The rear end of a 30 mm air cylinder needs a removable closure that also brings in the air. The cylinder's body is 36 mm square. From its rear face inwards it has a smooth 32.5 mm land, 3 mm deep, then M32 x 1 thread to 12 mm. A 30 x 1.5 O-ring seals on the land. At rest the piston's 26 mm pad must stop 11 mm inside the face, pressed there by a 51 N spring.

Air comes at 4 to 6 bar, with 9 bar in proof, through a connector with an R1/8 taper thread on the axis. A second R1/8 entry at the side is closed by a plug 6.5 mm long. Little air should be stored behind the piston, since it expands when a cut breaks through. 1,200 are wanted each year.

Nearly everything here is round, so the cap is turned from 6061-T6 bar in two chuckings. The side port and two spanner holes are then milled, and the whole is black anodised.

The head is 35.5 mm across, just inside the body's square, and 20 mm long to hold both ports. An 11 mm spigot carries the thread and stops the piston with its rim. The O-ring sits between shoulder and thread on a 30.1 mm root, which leaves 1.2 mm for its 1.5 mm cord, a squeeze of 20 percent. At 9 bar the thread holds 0.9 MPa x 830 mm² = 747 N.

The spigot is hollowed only 2 mm deep, to store little air. A 4 mm passage links the side port to the axial one just beyond the latter's thread. Two 4 mm holes, 26 mm apart in the rear face, take a pin spanner.

CAD program (build123d, mm):

```python
"""Cap. Screwed end cap; its shoulder is z = 0, its side port looks along +x."""

from build123d import *

CAP_THREAD = (32, 1)
PORT = (9.73, 0.907)  # ISO 7-1: Rp1/8 ports take the R1/8 taper of fitting and plug
SMALL_LEAD_IN = 0.3
CAP_D, CAP_L, CAP_EDGE = 35.5, 20, 1
SPIGOT_L = 11
CAP_GROOVE_D, CAP_GROOVE_W = 30.1, 2
CAP_HOLLOW_D, CAP_HOLLOW_L = 23, 2  # shallow: less air is there to expand when a cut breaks through
PORT_DRILL_D, PORT_THREAD_L = 8.6, 9.3  # Rp1/8: 7.4 of full thread, and two pitches of the tap's lead
SIDE_PORT_DRILL_L, SIDE_PASSAGE_D, SIDE_PASSAGE_X = 12, 4, -8  # the passage misses the axial thread
SIDE_PORT_X = -10
SIDE_PORT_SPOT_D, SIDE_PORT_SPOT_L = 12, 1.3
SPANNER_HOLE_D, SPANNER_HOLE_L, SPANNER_PITCH = 4, 4, 26  # for a pin spanner
UP = (Align.CENTER, Align.CENTER, Align.MIN)
DOWN = (Align.CENTER, Align.CENTER, Align.MAX)


def half_section(points, plane=Plane.XZ):
    """Sketch of a turned piece from (radius, z) points."""
    with BuildSketch(plane) as section:
        with BuildLine():
            Polyline(*points, close=True)
        make_face()
    return section.sketch


r, thread_r, pitch = CAP_D / 2, CAP_THREAD[0] / 2, CAP_THREAD[1]
floor, port_end = SPIGOT_L - CAP_HOLLOW_L, PORT_THREAD_L - CAP_L
with BuildPart() as cap:
    revolve(half_section([
        (PORT[0] / 2 + SMALL_LEAD_IN, -CAP_L), (r - CAP_EDGE, -CAP_L), (r, CAP_EDGE - CAP_L),
        (r, -SMALL_LEAD_IN), (r - SMALL_LEAD_IN, 0), (CAP_GROOVE_D / 2, 0), (CAP_GROOVE_D / 2, CAP_GROOVE_W),
        (thread_r, CAP_GROOVE_W), (thread_r, SPIGOT_L - pitch), (thread_r - pitch, SPIGOT_L),
        (CAP_HOLLOW_D / 2, SPIGOT_L), (CAP_HOLLOW_D / 2, floor), (PORT_DRILL_D / 2, floor),
        (PORT_DRILL_D / 2, port_end), (PORT[0] / 2, port_end), (PORT[0] / 2, SMALL_LEAD_IN - CAP_L)]), Axis.Z)
    # Side port: spot face, thread, and the drilling into the axial port
    with Locations(Location((r, 0, SIDE_PORT_X), (0, 90, 0))):
        Cylinder(SIDE_PORT_SPOT_D / 2, SIDE_PORT_SPOT_L, align=DOWN, mode=Mode.SUBTRACT)
        Cylinder(PORT_DRILL_D / 2, SIDE_PORT_DRILL_L, align=DOWN, mode=Mode.SUBTRACT)
        with Locations((0, 0, -SIDE_PORT_SPOT_L)):
            CounterSinkHole(PORT[0] / 2, PORT[0] / 2 + SMALL_LEAD_IN, PORT_THREAD_L, 90)
    with Locations(Location((r, 0, SIDE_PASSAGE_X), (0, 90, 0))):
        Cylinder(SIDE_PASSAGE_D / 2, r, align=DOWN, mode=Mode.SUBTRACT)
    with Locations((0, SPANNER_PITCH / 2, -CAP_L), (0, -SPANNER_PITCH / 2, -CAP_L)):
        Cylinder(SPANNER_HOLE_D / 2, SPANNER_HOLE_L, align=UP, mode=Mode.SUBTRACT)

result = cap.part
```
